- Protects a fibre-optic cord from kinking where it leaves its plug; the cord must not bend tighter than 30 mm under a side pull.
- Datum: the front end of the plug's metal crimp sleeve, x = 0, with x toward the cord.
- Crimp sleeve: 4.76 mm across to x = 4.9, then a cone. It is all there is to hold on to.
- Crimped ring on the jacket: 3.7 mm across, x = 6.6 to 9.6.
- Cord: 2.85 mm across behind that.
- A sliding grip surrounds the front. Its bore is 5.98 mm high at x = 0.2, and 6.14 mm at its end, which moves between x = 7.3 and 9.3. It has 0.1 mm of play each way where it is tightest on the plug, and can tip: by 0.2 mm at x = 0.2, 0.3 mm at x = 4.9 and 0.4 mm at its end. It must not rub.
- The part must end before x = 41.
- Pushed up from the cord's side by hand.
- Indoors, 0 to 60 °C. 400,000 a year.

A bend is spread by a sleeve that gets softer toward its tip. This one is moulded in TPE, which also stretches enough to hold without glue. It runs from x = 0.2 to 34.8 and tapers over the last 22.5 mm, from 5.9 to 3.9 mm across.

Twelve pairs of slots, each 0.5 mm wide, alternate between top and bottom and the two sides, so it bends every way. They leave half the diameter standing and open into the bore. Being straight chords, they are formed by the mould halves.

The front bore is 4.5 to 4.42 mm, so it stretches by about 0.3 mm on the crimp sleeve. That swells the neck. Moulded at 5.7 mm, it would reach 5.9 to 5.97 mm and clear a centred grip by only 0.04 mm a side; the grip can tip by 0.2 to 0.4 mm there, so it would rub. The neck is therefore moulded at 5 mm and keeps that size to x = 9.5, just past the grip's end; stretched, it reaches 5.23 to 5.3 mm. At x = 4.9, where it is tightest, that is 2.65 mm from the axis, and the tipped grip leaves 2.7 mm. The wall on the crimp sleeve is then only 0.25 to 0.29 mm and holds with about 40% of the force of a 5.7 mm neck, so its hold must be tried on samples. The bore then narrows in steps of taper, past the ring, to 2.9 mm at the tip, so the core pin pulls out toward the front.

CAD program (CadQuery, mm):

```python
"""SC boot. Here x starts at the nose of the plug's housing: the front end of the crimp sleeve, the brief's datum, is at x = 17.7."""

import cadquery as cq

BOOT_TIP_D, BOOT_TIP_BORE, BOOT_SLOT_W = 3.9, 2.9, 0.5
BOOT_WEB = 0.5  # the share of the diameter that stands between two slots
SC_SLEEVE_SHOULDER = 22.6
SC_SPOUT = (23.8, 27.9)
SC_BOOT_D, SC_BOOT = 5.9, (17.9, 30.0, 52.5)  # front, start of the taper, tip
SC_BOOT_NECK = [(SC_BOOT[0], 5), (27.2, 5), (28.4, SC_BOOT_D)]  # once stretched it still clears the grip, even tipped
SC_BOOT_BORE = [(SC_BOOT[0], 4.5), (SC_SLEEVE_SHOULDER, 4.42), (24, 4.05), (SC_SPOUT[1], 3.95), (SC_BOOT[1], 3.3),
                (SC_BOOT[2], BOOT_TIP_BORE)]  # it grips the crimp sleeve
SC_SIDE_SLOTS = (28.8, 33.3, 37.7, 41.8, 45.2, 48.2)
SC_TOP_SLOTS = (31.0, 35.5, 39.8, 43.5, 46.7, 49.7)


def half_section(*corners):
    """Half the section of a round piece."""
    return cq.Workplane("XY").polyline([(x, d / 2) for x, d in corners]).close()


d = SC_BOOT_D
_, taper, tip = SC_BOOT

sleeve = half_section(
    *SC_BOOT_NECK, (taper, d), (tip, BOOT_TIP_D), *SC_BOOT_BORE[::-1]
).revolve(360, (0, 0, 0), (1, 0, 0))

for plane, slots in (("XZ", SC_TOP_SLOTS), ("XY", SC_SIDE_SLOTS)):
    for x in slots:
        web = BOOT_WEB * min(d, d + (BOOT_TIP_D - d) * (x - taper) / (tip - taper))
        sleeve = sleeve.cut(
            cq.Workplane(plane)
            .pushPoints([(x, side * (web + d) / 2) for side in (-1, 1)])
            .rect(BOOT_SLOT_W, d)
            .extrude(d, both=True)
        )

result = sleeve
```
